Operators switch this hydraulic valve with a bare or gloved hand, and the lever has to carry them clear of the pipework. Quantity: 20,000 a year.

Heights are from the hub's underside, on the stem's axis. The stem is an 8.95 mm square, its corners turned to 11.5, and ends 7.7 up. An M5 × 10 screw with a washer 15 across and 1.5 thick goes into its end and must clamp the hub down. A clip 18.5 across lies under the hub.

The lever points along one of the pipes at one end of its quarter turn. The pipe's axis is 30.8 below the datum and its fittings are up to 32 across. Leave at least 35 for fingers between fitting and grip. Nothing may reach above 52, or further out than 135.

Turning the valve takes about 15 N m, and the hand should need no more than 150 N. It may also push that hard against a stop. Expect oil and wash-down.

15 N m at 150 N asks for an arm of 100 mm. The grip is centred at 110 and ends at 118.5. For the fingers its underside must be at least 20.2 up; the crank puts it at 30, with the top at about 40.

Crank, grip and hub come out of one zinc pressure die casting, painted red. The hub is 8.5 high, 0.8 above the stem's end, so the screw clamps it. Its square is cast small and broached to 9 for a close fit.

The arm narrows towards the grip. At 70 mm from the axis it is about 12 wide and 6 thick, and a 150 N side push gives 6 N m / 144 mm³ = 42 MPa, somewhat more with the rounded edges.

Hollows from below thin the crank, hub and grip, which would otherwise be heavy lumps in the casting. Outer sides have 1 degree of draft and the channel under the crank 1.5. Edges are rounded by 1.5 for the hand.

The part in CadQuery (millimetres):

```python
"""Lever."""

import math
import cadquery as cq

STOP_CORNER = 0.8
SQUARE = 9
HUB_D, HUB_H = 24.5, 8.5
FOOT_X, KNEE, ARM_RISE = 11.5, (33.5, 31.7), 4.5
UNDERSIDE = [(13.5, 0), (25.5, 12.5), (37, 21.5), (47, 25.4), (58, 27.2)]
KNOB_X, KNOB_L, KNOB_D, TIP_T = 110, 18, 10.2, 5
KNOB_END = KNOB_X + 8.5  # the knob ends in a small flat
ROOT_W, TIP_W, HUB_BLEND = 19, 6, 12  # widths before draft
LEVER_WALL, CHANNEL_X, CHANNEL_W, CHANNEL_R = 3.5, (17, 47), 4, 1.5  # cored from below
HUB_CORE_R, HUB_CORE_W, CORE_R = 9, 2, 0.5
HUB_SOLID = 70  # degrees to each side of the crank that the groove leaves
ROOT_CORE, ROOT_CORE_AT = (6, 2), (10.5, 3.8)  # two slots that leave three ribs at the crank's root
KNOB_CORE = (9, 2.6)  # a slot under the knob, which is too thick to cast solid
LEVER_R, CREASE_R, SWEEP_R = 1.5, 2.5, 25
DRAFT, CORE_DRAFT = 1, 1.5
KNEE_SLOPE = math.tan(math.radians(ARM_RISE))
TIP_Z = KNEE[1] + (KNOB_X - KNEE[0]) * KNEE_SLOPE
KNOB_Z = TIP_Z - TIP_T / 2


def round_corners(sketch, points, radius):
    """The sketch with its corners at those points rounded."""
    for x, y in points:
        sketch.reset().vertices(cq.selectors.NearestToPointSelector((x, y, 0))).fillet(radius)
    return sketch.reset()


def side_prism(sketch):
    """A side view, extruded across the whole lever."""
    return cq.Workplane("XZ", origin=(0, HUB_D, 0)).placeSketch(sketch).extrude(2 * HUB_D)


def flanks(part):
    """The faces that run along the pull of a die, Z."""
    return [f for f in part.faces().vals() if abs(f.normalAt().z) < 0.1 and f.Center().x < KNOB_X - 1]


def rims(part):
    """The upper and lower edges of those faces."""
    edges = [e for f in flanks(part) for e in f.Edges()]
    return [e for e in edges if sum(e.isSame(other) for other in edges) == 1 and e.Center().x < KNOB_X - 1]


def lever_back(depth=0):
    """The lever's upper line from behind the hub to the knob, or a line that lies so deep under it."""
    crank = math.atan2(KNEE[1] - HUB_H, KNEE[0] - FOOT_X)
    shift = depth * math.tan(crank / 2)
    return [(-HUB_D, HUB_H - depth), (FOOT_X + shift, HUB_H - depth), (KNEE[0] + shift, KNEE[1] - depth), (KNOB_X, TIP_Z - depth)]


def lever_plan():
    """The outline of hub and arm, with a blend between them."""
    narrowing = math.atan2((ROOT_W - TIP_W) / 2, KNOB_X + 1)
    along = cq.Vector(math.cos(narrowing), -math.sin(narrowing))
    across = cq.Vector(math.sin(narrowing), math.cos(narrowing))

    # the blend's centre
    reach = HUB_D / 2 + HUB_BLEND
    off = ROOT_W / 2 * math.cos(narrowing) + HUB_BLEND
    centre = across * off + along * math.sqrt(reach**2 - off**2)
    outward = centre.normalized()

    hub = outward * (HUB_D / 2)
    middle = centre - (outward + across).normalized() * HUB_BLEND
    arm = centre - across * HUB_BLEND
    return (
        cq.Workplane()
        .moveTo(KNOB_X + 1, -TIP_W / 2)
        .lineTo(KNOB_X + 1, TIP_W / 2)
        .lineTo(arm.x, arm.y)
        .threePointArc((middle.x, middle.y), (hub.x, hub.y))
        .threePointArc((-HUB_D / 2, 0), (hub.x, -hub.y))
        .threePointArc((middle.x, -middle.y), (arm.x, -arm.y))
        .close()
    )


def lever_socket():
    """The square that is broached through the hub."""
    return cq.Workplane().rect(SQUARE, SQUARE).extrude(HUB_H).edges("|Z").fillet(STOP_CORNER)


def lever_cores():
    """The hollows under crank, hub and knob, which thin their heavy places."""
    x0, x1 = CHANNEL_X
    outline = cq.Sketch().rect(x1 - x0, CHANNEL_W).vertices().fillet(CHANNEL_R).reset()
    side = cq.Sketch().polygon([(-HUB_D, 0), (KNOB_X, 0), *lever_back(LEVER_WALL)[::-1], (-HUB_D, 0)])
    side = round_corners(side, [KNEE], CREASE_R)
    channel = (
        cq.Workplane(origin=((x0 + x1) / 2, 0, 0))
        .placeSketch(outline)
        .extrude(TIP_Z, taper=CORE_DRAFT)
        .intersect(side_prism(side))
    )
    channel = channel.newObject([e for e in rims(channel) if e.Center().z > 1]).fillet(CORE_R)

    outer, inner = HUB_CORE_R + HUB_CORE_W / 2, HUB_CORE_R - HUB_CORE_W / 2
    c, s = math.cos(math.radians(HUB_SOLID)), math.sin(math.radians(HUB_SOLID))
    # the middle of the groove's round end
    end_x = HUB_CORE_R * c + HUB_CORE_W / 2 * s
    end_y = HUB_CORE_R * s - HUB_CORE_W / 2 * c
    groove = (
        cq.Workplane()
        .moveTo(outer * c, outer * s)
        .threePointArc((-outer, 0), (outer * c, -outer * s))
        .threePointArc((end_x, -end_y), (inner * c, -inner * s))
        .threePointArc((-inner, 0), (inner * c, inner * s))
        .threePointArc((end_x, end_y), (outer * c, outer * s))
        .close()
        .pushPoints([(ROOT_CORE_AT[0], side * ROOT_CORE_AT[1]) for side in (1, -1)])
        .slot2D(*ROOT_CORE)
        .extrude(HUB_H - LEVER_WALL, taper=2 * CORE_DRAFT)
        .faces(">Z")
        .edges()
        .fillet(CORE_R)
    )
    slot = (
        cq.Workplane(origin=(KNOB_X, 0, KNOB_Z - KNOB_D / 2 - 1))
        .slot2D(*KNOB_CORE)
        .extrude(KNOB_D + 1 - LEVER_WALL, taper=2 * CORE_DRAFT)
        .faces(">Z")
        .edges()
        .fillet(CORE_R)
    )
    return [channel, groove, slot]


socket, cores = lever_socket(), lever_cores()

side = cq.Sketch().polygon(
    [(-HUB_D, 0), *UNDERSIDE, (KNOB_X, TIP_Z - TIP_T), *lever_back()[::-1], (-HUB_D, 0)]
)
side = round_corners(side, [(FOOT_X, HUB_H), KNEE, UNDERSIDE[0]], CREASE_R)
side = round_corners(side, UNDERSIDE[1:], SWEEP_R)

lever = lever_plan().extrude(TIP_Z + 1, taper=-DRAFT).intersect(side_prism(side))
lever = lever.newObject(rims(lever)).fillet(LEVER_R)

knob = (
    cq.Workplane(cq.Plane(origin=(KNOB_X, 0, KNOB_Z), xDir=(1, 0, KNEE_SLOPE), normal=(-KNEE_SLOPE, 0, 1)))
    .moveTo(-KNOB_L / 2, 0)
    .ellipseArc(KNOB_L / 2, KNOB_D / 2, 180, 360)
    .close()
    .revolve(360, (0, 0), (1, 0))
)
beyond = cq.Workplane("YZ", origin=(KNOB_END, 0, KNOB_Z)).rect(KNOB_L, KNOB_L).extrude(KNOB_L)
lever = (
    lever.union(knob)
    .edges()
    .filter(lambda e: KNOB_X - KNOB_L / 2 < e.Center().x < KNOB_X - 1)  # where the arm enters the knob
    .fillet(CREASE_R)
    .cut(beyond)
)
for hollow in [socket, *cores]:
    lever = lever.cut(hollow)

result = lever
```
